- Sleeve inside a rubber mounting grommet. It stops the screw from crushing the rubber and bears on the wooden tray.
- Grommet: 5.5 mm high, bore 2.7 mm, underside 8.6 × 6.7 mm. The sleeve goes in from below and must stay there unfastened.
- Screw: 2.2 mm, driven from above until its head meets the sleeve. The rubber should then be squeezed by about a tenth.
- Engine vibration, oil mist.
- Four to a servo, 120,000 a year.

A thin tube with a flange, wanted by the hundred thousand, suits deep drawing: the tube is drawn in several steps from 0.3 mm strip, its closed end is pierced out, and the sheet left flat round its mouth is trimmed to the flange. Brass C260 is ductile enough for this and does not rust.

The tube rises 4.9 mm above the flange, so the 5.5 mm rubber is squeezed by 0.6 mm when the screw head lands. It is 2.9 mm across, 0.2 mm over the grommet's bore, and holds by that grip. The 2.4 mm bore passes the screw with 0.1 mm all round, which leaves a wall of 0.25 mm.

The flange is 5.6 mm across and 0.3 thick. It bears on the wood with about 18 mm², where the bare tube would have 2 mm² and sink in. The bore's lower mouth is chamfered by 0.2 mm.

The model, in CadQuery:

```python
"""Eyelet. The flange lies under z = 0 and bears on the mounting rail."""

import cadquery as cq

EYELET_D, EYELET_T, EYELET_L, EYELET_FLANGE_D = 2.9, 0.3, 4.9, 5.6  # a mounting screw squeezes the grommet down to the eyelet
EYELET_BORE, EYELET_MOUTH = 2.4, 0.2

eyelet = (
    cq.Workplane("XY")
    .circle(EYELET_D / 2)
    .extrude(EYELET_L)
    .union(cq.Workplane("XY").circle(EYELET_FLANGE_D / 2).extrude(-EYELET_T))
    .faces("<Z")
    .workplane(origin=(0, 0, -EYELET_T))
    .cskHole(EYELET_BORE, EYELET_BORE + 2 * EYELET_MOUTH, 90)
)

result = eyelet
```
